We need 50,000 plugs a year to close the lower end of an acetal sleeve that holds a pipette's blow-out spring and end stop. From the sleeve's lower end, an M10 × 0.75 internal thread runs 3 mm up to a shoulder with an 8.3 mm opening, and in that plane the plug must support a spring of 5.9 mm inside and 7.5 mm outside diameter and catch a tube 3.8 mm inside and 5.4 mm outside. The spring presses with 11.9 N all the time, spring and tube together with up to 31 N, and the piston's 3.2 mm pusher is put in from below at assembly and then slides through the centre, at 5 to 40 °C.

The plug goes in last, over a compressed spring, so it has to be screwed in from below and then stay put. I mould it in acetal, the sleeve's own material, so that both threads grow alike with temperature.

It is 3 mm thick and fills the whole thread, with its flat top level with the shoulder. Counting half the thread's length as metal, 31 N shears it at 31/(π × 9.2 × 3 × 0.5) = 0.7 MPa. The spring's steady 11.9 N keeps the flanks pressed together, and at this fine pitch friction holds the plug.

The bore is 3.5 mm at the top, which leaves 0.15 mm a side round the pusher and a full landing for the tube. It flares to 4.4 mm at the bottom to lead the pusher in.

Two blind holes of 1.1 mm in the lower face take a pin spanner. They are 1.5 mm deep and leave the upper face whole.

The model, in CadQuery:

```python
"""Stop plug."""

import cadquery as cq

PLUG_THREAD = 10
PLUG_T = 3
PUSHER_R = 1.6

plug = (
    cq.Workplane("XZ")
    .polyline([(PUSHER_R + 0.6, 0), (PLUG_THREAD / 2, 0), (PLUG_THREAD / 2, PLUG_T), (PUSHER_R + 0.15, PLUG_T)])
    .close()
    .revolve(360, (0, 0, 0), (0, 1, 0))
)
pins = cq.Workplane("XY").pushPoints([(0, -3.4), (0, 3.4)]).circle(0.55).extrude(1.5)
plug = plug.cut(pins)  # for a pin spanner

result = plug
```
